Two battery packs lie side by side on a drone's tray under straps. One of these parts at each end keeps them from sliding along or sideways.

Take the tray's top as height zero, and the middle between the packs as the centre.
- Each pack is 90 mm wide, and the packs' centres are 47.5 mm to each side. They rest on 1.5 mm pads.
- A pack's main body ends 98 mm from its mid-length. Its edges are rounded to 6 mm. From 8.5 mm height upward an end cap stands 2 mm further out, and must not be pressed.
- The tray ends at least 115 mm from the packs' mid-length. It is a 3 mm insulating sheet.

In a 3 g landing the packs push with 115 N. The part must not conduct or cut the packs' covers. 120 a year.

Because it touches the packs, I cut it from phenolic laminate, which insulates. A router with a 3 mm cutter cuts the outline from 8 mm sheet. A laser would char the edges, and char can conduct.

The thickness follows from the pack. The stop meets the body just above its rounded edge, at 7.5 to 8 mm, and ends 0.5 mm under the protruding cap. The straps must therefore keep the packs down. It can stand 98.5 mm from mid-length, 0.5 mm from the body, without pressing the cap.

One strip, 10 mm deep, crosses both packs. At each end a horn, 6 mm wide and 12 mm long, reaches along the outer flank with 0.5 mm of play, and stops outward movement. Overall it is 198 mm wide. Its corners are rounded to 2 mm to spare the covers.

Three 3.1 mm holes, in the middle and 88 mm to each side, take 3 mm rivets. At 115 N they see about 5 MPa in shear.

The part in CadQuery (millimetres):

```python
"""Battery stop. Y counts outward from the face toward the packs, which stands 98.5 mm from their mid-length."""

import cadquery as cq

RIVET_HOLE = 3.1
SLIDE_PLAY = 0.5
BATTERY_SIZE = (90, 200, 57)
BATTERY_X = 47.5
STOP_W = 10
STOP_T = 8
STOP_HORN = (6, 12)
STOP_RIVET_XS = (-88, 0, 88)

flank, (width, length) = BATTERY_X + BATTERY_SIZE[0] / 2 + SLIDE_PLAY, STOP_HORN
half = [(flank, 0), (flank, -length), (flank + width, -length), (flank + width, STOP_W)]

result = (
    cq.Workplane("XY")
    .polyline(half + [(-x, y) for x, y in half[::-1]])
    .close()
    .extrude(STOP_T)
    .edges("|Z")
    .fillet(2)
    .faces(">Z")
    .workplane(origin=(0, 0, 0))
    .pushPoints([(x, STOP_W / 2) for x in STOP_RIVET_XS])
    .hole(RIVET_HOLE)
)
```
